The hand-operated clamps of a two-channel pump swing on three upright pivots, all to be the same part. Heights count from the top of the moulded base.

- **Clamp parts:** two on each pivot, one above the other, each 10 mm thick, of acetal, with a bore of 8.1 or 8.2 mm. They swing by hand through up to 192 degrees and need 0.3 to 0.6 mm of play in height.
- **Base:** acetal, with a 7.9 mm socket 14 mm deep. An M4 screw comes up through its floor and enters by 7 mm.
- **Top:** a washer or plate keeps the clamp parts on. Its M5 screw enters by up to 8.8 mm, and tightening it may not turn the pivot.
- **Load:** at worst 138 N sideways at 5.15 mm and again at 15.3 mm.
- **Surroundings:** water, 70% ethanol.
- **Number:** 6,000 a year.

One diameter serves from end to end: 8 mm drawn bar of stainless 303 turns freely in the 8.1 mm bores and is a press fit in the 7.9 mm socket. So the outside needs no turning. The bar is cut to length, chamfered, knurled at the foot, drilled, tapped and passivated.

The post stands 20.45 mm out of the base, which leaves 0.45 mm of play over two 10 mm parts. The top screw then clamps its washer on the post and not on the clamp parts. The foot fills the socket's 14 mm and is knurled over 11 mm of it, so that it can't turn with the screw. The model shows the foot plain, so the drawing must call for the knurl.

Both threads, M5 above and M4 below, are 10 mm deep in holes of 12 mm. The holes leave 10.45 mm of solid metal between them, and the base's top edge, where the bending is greatest, lies in it. If the post stood alone, that would be 138 x (5.15 + 15.3) / 50.3 = 56 MPa, well within 303.

The model, in build123d:

```python
"""Post. Its foot, drawn plain, is knurled so that it can't turn in the base, and an M4 screw holds it down; M5 for the top screw."""

from build123d import *

UP = (Align.CENTER, Align.CENTER, Align.MIN)
BASE_WALL = 3
BOSS_L = 17
THICK = 10
PLAY = 0.15
POST_D, POST_H, POST_SEAT, POST_TAP = 8, 2 * THICK + 3 * PLAY, BOSS_L - BASE_WALL, 10
POST_THREADS = [(5, 0.8), (4, 0.7)]


def ends(part):
    """The edges of a part's lowest and highest face."""
    levels = part.edges().filter_by(GeomType.CIRCLE).group_by(Axis.Z)
    return levels[0] + levels[-1]


def hung(place, z):
    return Location((*place, z), (180, 0, 0))


with BuildPart() as post:
    with Locations((0, 0, -POST_SEAT)):
        Cylinder(POST_D / 2, POST_SEAT + POST_H, align=UP)
    chamfer(ends(post), 0.3)
    for end, (d, pitch) in zip((Pos(0, 0, POST_H), hung((0, 0), -POST_SEAT)), POST_THREADS):
        with Locations(end):
            Hole(d / 2, POST_TAP)
            Hole((d - pitch) / 2, POST_TAP + 2)

result = post.part
```
